A robot hand's finger ends in a tip that does not move on its own: it is fixed to the bone before it at a bend of 20°. What the audience sees should look like a soft fingertip, no more than 25 mm long from the joint.

The bone before it ends in a round eye of 4.2 mm radius. Its flat sides lie at -6 and 0.7 mm from the finger's middle plane, and a 2 mm pin, 8 mm long, is pressed into it through the eye's centre from the 0.7 mm side. When the finger closes on a prop, its end is pushed with about 5 N. Ten tips go into each robot, 20 a year.

A fixed joint can be a simple lap. The tip overlaps the eye on one side with a tongue 3 mm thick, from 0.7 to 3.7 mm, which is bonded on and held by the pin. The pin's hole is 2.1 mm, so it slips through here and grips only in the other bone.

The tongue ends at a step 4.7 mm from the pin. The eye's radius is 4.2 mm, so 0.5 mm stays clear at any angle, and the 20° bend is set when the adhesive cures.

Beyond the step the tip is 8.2 mm wide and tapers from 7.8 to 6 mm in depth. It ends 21 mm from the pin. Edges are rounded by 1.2 mm for the look of a fingertip.

At 5 N the tongue is hardly stressed, so printed PA12 is enough, and it takes paint.

The model, in FreeCAD:

```python
"""Finger tip."""

import math
import FreeCAD as App
import Part
from FreeCAD import Vector

FINGER_SIDES = (-6, 7.6)
LAP = (0.7, 1)
TIP_BONE = 18
TIP_R = 4.2
TIP_SIDE = 3.7
FINGER_PIN = 2


def hull(r, end_r, length, y):
    """A face round two circles in a side view at y: r at the pin, end_r at length below it."""
    slope = math.asin((r - end_r) / length)
    wide, drop = math.cos(slope), math.sin(slope)
    top_right = Vector(r * wide, y, -r * drop)
    top_left = Vector(-r * wide, y, -r * drop)
    low_right = Vector(end_r * wide, y, -length - end_r * drop)
    low_left = Vector(-end_r * wide, y, -length - end_r * drop)
    edges = [
        Part.Arc(top_right, Vector(0, y, r), top_left).toShape(),
        Part.LineSegment(top_left, low_left).toShape(),
        Part.Arc(low_left, Vector(0, y, -length - end_r), low_right).toShape(),
        Part.LineSegment(low_right, top_right).toShape(),
    ]
    return Part.Face(Part.Wire(edges))


tip = hull(TIP_R, 3, TIP_BONE, -4.5).extrude(Vector(0, TIP_SIDE + 4.5, 0))

# the outlines of both sides
rims = [e for e in tip.Edges if abs(e.Vertexes[0].Y - e.Vertexes[-1].Y) < 1e-6]
tip = tip.makeFillet(1.2, rims)

lap = Part.makeBox(16, LAP[0] - FINGER_SIDES[0], 8 + TIP_R + 0.5, Vector(-8, FINGER_SIDES[0], -TIP_R - 0.5))
pin_hole = Part.makeCylinder((FINGER_PIN + 0.1) / 2, 10, Vector(0, 0, 0), Vector(0, 1, 0))
tip = tip.cut(lap).cut(pin_hole)

result = tip
Part.show(result)
```
